- Seals the air's way from a floating brush-roller frame into the dust bin of a robot vacuum.
- Datum: the frame's pivot axis. Heights are measured along each face from the foot of the perpendicular to the pivot.
- Frame's face: 78.2 mm from the pivot, leaning 12 degrees when the frame is down; about 84 mm wide, from −17.2 to 12 mm. Its opening is 72 mm wide, from −9.5 to 6.9 mm.
- Bin's face: fixed, 82.8 mm away, leaning 15 degrees. Its opening is 72 mm wide, from −7.5 to 4.2 mm. The face ends at −18.7 mm; below it the edge of the chassis's floor stands 0.4 mm proud.
- Motion: the frame turns up by 5.7 degrees over every bump and must drop back under its own weight.
- The owner lifts the bin out upwards.
- Dusty air at 7 kPa below the room. When the station empties the bin, with the frame down, the air flows back through the gasket at up to 20 kPa below the room.
- 60,000 a year.

The two faces slide past each other by 8.2 mm, and the gap between them changes from 4.0 to 5.5 mm over the gasket's height and the frame's travel. A moulded lip would have to be thin and exact to follow that. Soft foam 6 mm thick does it simply: it is always squeezed by at least 0.5 mm and at most by 2 mm, a third of its thickness. It is soft enough not to hold the frame up by its squeeze, but its lower edge needs room: with the frame down it reaches 1.2 mm below the bin's face, where a floor that stands 0.4 mm proud can catch it as the frame drops back. The foam also springs out there by 0.5 mm, which brings its corner 0.8 mm behind the bin's lower edge. So the chassis's designer is asked to set the floor's edge back by 1.6 mm: it then lies 1.2 mm behind the bin's lower edge, and 0.4 mm clear of the foam. A ring cut short enough to stay on the bin's face would have less than 5 mm left in its lower border, and would stand up worse to the station's suction.

It is a flat ring, so a steel-rule die cuts it from sheet. The sheet carries a slip film on the bin's side, so the bin slides out without tearing it.

The ring is 84 × 27.5 mm with a window of 72 × 15.5 mm, which leaves 6 mm all round. The slide uses up part of that width, but at both ends of travel at least 3.5 mm still overlaps the bin's face beyond its opening. With the frame down, the upper border covers 2.5 mm of the opening's 11.7 mm.

The station's suction pulls the borders inward up to nearly three times as hard as the robot's fan. Whether the soft foam stays in place then is still to be tried.

CAD program (FreeCAD, mm):

```python
"""Roller gasket. Its glued side lies on z = 0, the frame's face, 78.2 mm from the pivot; z points to the bin, and y is the height along the frame's face."""

import FreeCAD as App
import Part
from FreeCAD import Vector

MOUTH_HALF = 36
ROLLER_GASKET_T = 6


def rect(x0, x1, y0, y1, r, height):
    """Block on z = 0 with its upright edges rounded."""
    box = Part.makeBox(x1 - x0, y1 - y0, height, Vector(x0, y0, 0))
    upright = [e for e in box.Edges if e.BoundBox.ZLength > height / 2]
    return box.makeFillet(r, upright)


outer = rect(-MOUTH_HALF - 6, MOUTH_HALF + 6, -15.5, 12, 2, ROLLER_GASKET_T)
mouth = rect(-MOUTH_HALF, MOUTH_HALF, -9.5, 6, 1, ROLLER_GASKET_T)

result = outer.cut(mouth)
Part.show(result)
```
